In a hollow robot shoulder drive, the reducer's thin steel cup has to hand its torque to the arm through this piece.
- Datum: outer face of the output bearing, a crossed roller 30 x 55 x 10 whose inner ring ends at 41 mm diameter.
- Cup: its floor seats 12 mm in from the datum; 11 mm bore, six 5.5 mm holes on a 19 mm circle, starting at 30 degrees.
- Arm: a boss presses on the inner ring's outer face, with a 2 mm pilot in the ring's bore. It brings four 4.5 mm holes on a 22 mm circle at 60, 120, 240 and 300 degrees, and a 4 mm dowel at 180.
- The inner ring must be clamped without play.
- A cable tube, 7.94 mm outside, starts 3 mm from the datum and runs back through the cup.
- Torque: 54 N m peak, reversing, without slip.
- 40 a year.

Fifty-four newton metres have to pass by friction on a 19 mm circle. Six M5 of class 12.9 at 9 kN each give 6 x 9,000 x 0.15 x 0.0095 = 77 N m. Between them come four M4 and a dowel, only 5.5 mm from centre to centre, which leaves webs of 1 mm. That rules out aluminium, so the hub is 42CrMo4, turned, with its bearing seat ground.

The seat is 30.01 mm, a light press in the ring. A 36 mm flange, 2 mm thick, backs the ring from inside, and the arm's boss clamps it from outside. The hub's face lies 2.15 mm in, 0.15 mm clear of the pilot, so the M4 screws always squeeze the ring.

A 10.96 mm spigot centres the cup. The 8 mm bore takes the cable tube up to a small shoulder with a 7 mm opening. All threads run right through, so each has nearly 10 mm of depth.

CAD program (build123d, mm):

```python
"""Output hub."""

import math
from collections import namedtuple
from build123d import *

PLAY = 0.04                            # comes off every spigot that slips into a bore
TIGHT = 0.01                           # interference of a bearing on its shaft (k6) and in its housing (N7); a shoulder locates each
PIN_TIGHT = 0.02                       # a hardened pin's seat is reamed this much under size, and the hole that it finds this much over
CLAMP_GAP = 0.15                       # stays open beside a clamped crossed roller ring: twice the tolerance of its width
PITCH = {2.5: 0.45, 3: 0.5, 4: 0.7, 5: 0.8, 6: 1.0, 8: 1.25}
CLEAR = {2.5: 2.9, 3: 3.4, 4: 4.5, 5: 5.5, 6: 6.6}
SINK = {3: 6.8, 4: 9.1, 6: 13.5}       # ISO 10642 countersinks
COUNTERBORE = {3: 6.0, 4: 8.0}
UP = (0, 0, 1)
Holes = namedtuple("Holes", "kind d at way depth through head", defaults=(True, 0))


def polar(r, angle, z=0):
    return (r * math.cos(math.radians(angle)), r * math.sin(math.radians(angle)), z)


def circle_of(pcd, count, z, start=0):
    return [polar(pcd / 2, start + k * 360 / count, z) for k in range(count)]


def journal(bearing):
    return bearing[0] + TIGHT


def pin_seat(d):
    return d - PIN_TIGHT


def tap_drill(d):
    return round(d - PITCH[d] + 0.001, 1 if d > 3 else 2)


def drilled_depth(h):
    """Depth of the full diameter of the drill."""
    return h.depth + (0 if h.through or h.kind == "drill" else 3 * PITCH[h.d] if h.kind == "tap" else 1.5)


def drill(*tables):
    """Cuts rows of Holes into the part that is being built."""
    for h in tables:
        d = CLEAR[h.d] if h.kind in ("sink", "counterbore") else h.d
        line = {"sink": lambda: [(SINK[h.d], -0.01), (SINK[h.d], 0), (d, (SINK[h.d] - d) / 2)],
                "counterbore": lambda: [(COUNTERBORE[h.d], -0.01), (COUNTERBORE[h.d], h.head), (d, h.head)]}.get(h.kind, lambda: [(d, -0.01)])()
        line.append((d, h.depth))
        tip = h.depth
        if not h.through:
            core = tap_drill(h.d) if h.kind == "tap" else d - 0.2 * (h.kind == "ream")
            line += [(core, h.depth), (core, drilled_depth(h))] if core < d else []
            tip = drilled_depth(h) + 0.3 * core
        tool = Solid.revolve(Face(Wire.make_polygon([(x / 2, 0, z) for x, z in [(0, -0.01), *line, (0, tip)]])), 360, Axis.Z)
        with Locations(*[Plane(p, z_dir=h.way).location for p in h.at]):
            add(tool, mode=Mode.SUBTRACT)


def broken(points):
    """Corners (diameter, z[, chamfer]) of a turned outline with their chamfers laid in; ("arc", R) bends the next side."""
    plain, out = [p for p in points if p[0] != "arc"], []
    for p in points:
        if p[0] == "arc" or len(p) == 2:
            out.append(p)
            continue
        k = plain.index(p)
        for q in (plain[k - 1], plain[(k + 1) % len(plain)]):
            f = p[2] / math.hypot((q[0] - p[0]) / 2, q[1] - p[1])
            out.append((p[0] + f * (q[0] - p[0]), p[1] + f * (q[1] - p[1])))
    return out


def section(points):
    """Half section of a turned piece, to be revolved about z."""
    points = broken(points)
    with BuildSketch(Plane.XZ) as half:
        with BuildLine():
            last, radius = points[0], None
            for p in [*points[1:], points[0]]:
                if p[0] == "arc":
                    radius = p[1]
                    continue
                ends = (last[0] / 2, last[1]), (p[0] / 2, p[1])
                RadiusArc(*ends, -radius) if radius else Line(*ends)
                last, radius = p, None
        make_face()
    return half.sketch


ROLLER = (30, 55, 10)                  # crossed roller bearing: bore, outside, width
ROLLER_SEAT = ROLLER[2]
CUP_BORE = 11
CUP_PCD = 19
CUP_Z = 12
LINER_SEAT = 3
LINK_PCD = 22
LINK_PILOT = 2
LINK_ANGLES = (60, 120, 240, 300)
CUP_SCREW = 5                          # six of class 12.9 at 9 N m: 6 x 9 kN x 0.15 x 9.5 mm = 77 N m, against a peak of 54
HUB_FACE_Z = LINK_PILOT + CLAMP_GAP
OUTPUT_HUB = [(7, HUB_FACE_Z, 0.4), (journal(ROLLER), HUB_FACE_Z, 0.5), (journal(ROLLER), ROLLER_SEAT), (36, ROLLER_SEAT), (36, CUP_Z, 0.3),
              (CUP_BORE - PLAY, CUP_Z), (CUP_BORE - PLAY, CUP_Z + 3, 0.3), (8, CUP_Z + 3, 0.3), (8, LINER_SEAT), (7, LINER_SEAT)]
OUTPUT_HUB_HOLES = [Holes("tap", 4, [polar(LINK_PCD / 2, a, HUB_FACE_Z) for a in LINK_ANGLES], UP, CUP_Z - HUB_FACE_Z),
                    Holes("tap", CUP_SCREW, circle_of(CUP_PCD, 6, HUB_FACE_Z, 30), UP, CUP_Z - HUB_FACE_Z),
                    Holes("ream", pin_seat(4), [(-LINK_PCD / 2, 0, HUB_FACE_Z)], UP, CUP_Z - HUB_FACE_Z)]
outline = OUTPUT_HUB
holes = OUTPUT_HUB_HOLES

with BuildPart() as piece:
    revolve(section(outline), Axis.Z)
    drill(*holes)

result = piece.part
```
